The underside of a covered instrument case should feel soft and have no hard edge. This piece lies between the wooden floor and the outer cover, and gives the cover its shape.

- It is glued to a flat floor whose covered side walls form a right trapezoid: long side 1,030 mm, square end 470 mm, short parallel side 380 mm, blunt tip 60 mm, all corners R20. Its sides must run flush into those walls.
- A 1 mm vinyl cover is drawn over it and down the walls, and must lie without a crease along the edge.
- Cushion and cover together may be at most 13 mm thick.
- The loaded case, about 13 kg, rests on it and must not sink noticeably.
- Yearly need: 1,000.

A cover drawn over a square edge would show a hard line and wear through there, so the edge decides the shape. I make the cushion 10 mm thick and round its outer edge to R10, the full thickness. The curve then starts flush with the wall and ends flat on the underside, with no step for the cover to bridge. In plan the corners are R20, so R10 still remains at the flat face and the cover has no sharp point to go round.

With the 1 mm cover the stack is 11 mm. The flat face is about 0.32 m², so 13 kg presses on it with 128 / 0.32 = 400 Pa, which firm foam carries easily. The piece is routed from sheet: one pass for the outline and one with a stock 10 mm round-over cutter. The other face stays flat for the glue.

CAD program (OpenSCAD, mm):

```openscad
// Base cushion, where it lies in the case: z = 0 is the rim of the side walls,
// where the lid meets them, and the soft underside faces -Z.

$fn = 96;

LENGTH = 1030;
DEPTH = 470;
SHORT_SIDE = 380;
TIP = 60;
CORNER_R = 20;
SPLIT = 89;  // rim to the underside of the cover
SKIN = 1;
CUSHION = 10;
CORNERS = [[0, 0], [LENGTH, 0], [LENGTH, DEPTH], [LENGTH - SHORT_SIDE, DEPTH], [0, TIP]];

// From the rim to the underside of the wooden floor, where the cushion is glued.
wood = SPLIT - SKIN - CUSHION;

function unit(v) = v / norm(v);

// Centre of the arc of radius r that rounds corner p between its neighbours a and b.
function arc_centre(a, p, b, r) =
    let (u = unit(a - p), v = unit(b - p))
    p + r * (u + v) / abs(cross(u, v));

// One rounded corner, its top at z = 0 and its lower edge rounded.
module corner() {
    rotate_extrude()
        polygon(concat(
            [[0, -CUSHION], [0, 0]],
            [for (i = [0 : $fn / 4])
                let (a = i * 360 / $fn)
                [CORNER_R - CUSHION + CUSHION * cos(a), -CUSHION * sin(a)]]
        ));
}

// The plan of the case, its far edge rounded.
module foam() {
    n = len(CORNERS);
    translate([0, 0, -wood])
        hull()
            for (i = [0 : n - 1])
                translate(arc_centre(CORNERS[(i + n - 1) % n], CORNERS[i], CORNERS[(i + 1) % n], CORNER_R))
                    corner();
}

foam();
```
